This block guides the tool of a hydraulic rock hammer. Heights are from its lower face, x forward, in mm.

- On one axis it seats a lower bush (130 outside, 0 to 95), an upper bush (130, 172 to 332), a thrust ring (135, 332 to 485) and the sleeve of the block above (140, 485 to 500).
- Two retainers, 40 thick and 137.6 long, lie along x at y = ±52, height 145. They catch the 100 tool and must come out by hand tools.
- Four M30 tie rods at (±75, ±75) reach 60 down from the top. A 16 dowel sits at (90, 0).
- A 16 pin at x = 68, height 35, locks the lower bush. The upper bush is greased at height 190.
- The housing is 260 square inside; guide pads, each with two M10 screws 80 apart, sit at height 60.
- Side load at the tool's tip, 1,090 below: 33 kN.
- The shop's mill covers 508 x 406. 60 a year.

Levering at the tip loads the lower bush most: 33 kN x 1,344 / 204.5 mm = 217 kN, or 23 MPa on its 100 x 95 mm. The block round it must neither spread nor wear, so it is 42CrMo4.

It starts as hollow bar of 280 mm and is milled to four flats 220 mm apart. That leaves 20 mm for the pads, and round corners that hold the tie rods' threads with about 20 mm of steel on every side. At 500 mm long it just fits the mill.

The bore is 120 mm, opened to each seat from its own end. All seats are ground in one holding, so the bushes line up.

The retainers lie in two 40 mm cross holes. Spring pins of 16 mm at x = ±77 stop their ends with 0.2 mm of play, and can be driven out from the side. A third 16 mm hole takes the pin that locks the lower bush, and an M10 x 1 hole leads grease to the upper one.

CAD program (CadQuery, mm):

```python
"""Tool holder."""

import math
import cadquery as cq

CELL = 220
CELL_BAR = 280
HOLDER = 500
TIE = 75
TIE_IN = 60
DOWEL, DOWEL_AT = (16, 40), (90, 0)  # diameter and length, then place; it clocks the block above, whose sleeve centres the joint
HOLDER_BORE, TOOL_SEAT, THRUST_SEAT, LOWER_BUSH, UPPER_BUSH_Z, UPPER_BUSH = 120, 130, 135, 95, 172, 160
THRUST_Z = UPPER_BUSH_Z + UPPER_BUSH
RETAINER_D = 40
RETAINER_Y = 52
RETAINER_Z = 145
STOP_X = 77
GREASE_Z = 190
STOP_PIN = 16
LOCK_X = 68
LOCK_Z = 35
SLEEVE_D = 140
SLEEVE_SPIGOT = 15
PAD_SCREWS = 80
HOLDER_PAD_Z = 60
PITCH = {6: 1, 8: 1.25, 10: 1.5, 12: 1.75, 16: 2, 20: 2.5, 30: 3.5, 36: 4}
NIPPLE = (10, 1)


def polar(r, degrees, centre=(0, 0)):
    return centre[0] + r * math.cos(math.radians(degrees)), centre[1] + r * math.sin(math.radians(degrees))


def section(*corners):
    """Half of a turned piece: corners (diameter, z)."""
    return cq.Workplane("XZ").polyline([(d / 2, z) for d, z in corners]).close()


def drilled(at, along, d, depth, mouth=()):
    """A hole with a drill's point; its mouth may be wider, as corners (diameter, depth)."""
    profile = section((0, -1), *(mouth or [(d, -1)]), (d, depth), (0, depth + 0.3 * d))
    bit = profile.revolve(360, (0, 0, 0), (0, 1, 0)).val()
    return bit.moved(cq.Location(cq.Plane(at, normal=along)))


def tapped(at, along, thread, depth, drill_depth=None):
    d, pitch = thread if isinstance(thread, tuple) else (thread, PITCH[thread])
    mouth = [(d, -1), (d, depth), (d - pitch, depth)]
    return drilled(at, along, d - pitch, drill_depth or depth + 3 * pitch, mouth)


def corners(centre, pitches):
    return [(centre[0] + x * pitches[0] / 2, centre[1] + y * pitches[1] / 2) for x in (-1, 1) for y in (-1, 1)]


TIES = corners((0, 0), (2 * TIE, 2 * TIE))
FACE = CELL / 2


def cell(length):
    """A round bar with four flats."""
    flats = cq.Workplane("XY").rect(CELL, CELL).extrude(length)
    return cq.Workplane("XY").circle(CELL_BAR / 2).extrude(length).intersect(flats)


def pad_holes(z):
    return [tapped((*polar(side * PAD_SCREWS / 2, a + 90, polar(FACE, a)), z), (*polar(-1, a), 0), 10, 18) for a in (0, 90, 180, 270) for side in (-1, 1)]


def dowel_hole(z, way):
    return drilled((*DOWEL_AT, z), (0, 0, way), DOWEL[0], DOWEL[1] / 2 + 3)


STOP_PINS = ((-STOP_X, RETAINER_Z), (STOP_X, RETAINER_Z), (LOCK_X, LOCK_Z))
HOLDER_SEATS = ((SLEEVE_D, SLEEVE_SPIGOT), (THRUST_SEAT, HOLDER - THRUST_Z), (TOOL_SEAT, HOLDER - UPPER_BUSH_Z))  # diameter, depth from the top


def holder_holes():
    retainers = [drilled((-FACE, y, RETAINER_Z), (1, 0, 0), RETAINER_D, CELL + 1) for y in (-RETAINER_Y, RETAINER_Y)]
    stops = [drilled((x, -FACE, z), (0, 1, 0), STOP_PIN, CELL + 1) for x, z in STOP_PINS]
    grease = tapped((-FACE, 0, GREASE_Z), (1, 0, 0), NIPPLE, 10, drill_depth=FACE - TOOL_SEAT / 2 + 3)
    return [*retainers, *stops, grease, dowel_hole(HOLDER, -1), *(tapped((x, y, HOLDER), (0, 0, -1), 30, TIE_IN + 6) for x, y in TIES), *pad_holes(HOLDER_PAD_Z)]


part = (
    cell(HOLDER)
    .faces(">Z").workplane(origin=(0, 0, HOLDER)).hole(HOLDER_BORE)
    .faces("<Z").workplane(origin=(0, 0, 0)).hole(TOOL_SEAT, LOWER_BUSH)
)
for d, depth in HOLDER_SEATS:
    part = part.faces(">Z").workplane(origin=(0, 0, HOLDER)).hole(d, depth)
for hole in holder_holes():
    part = part.cut(cq.Workplane(obj=hole))

result = part
```
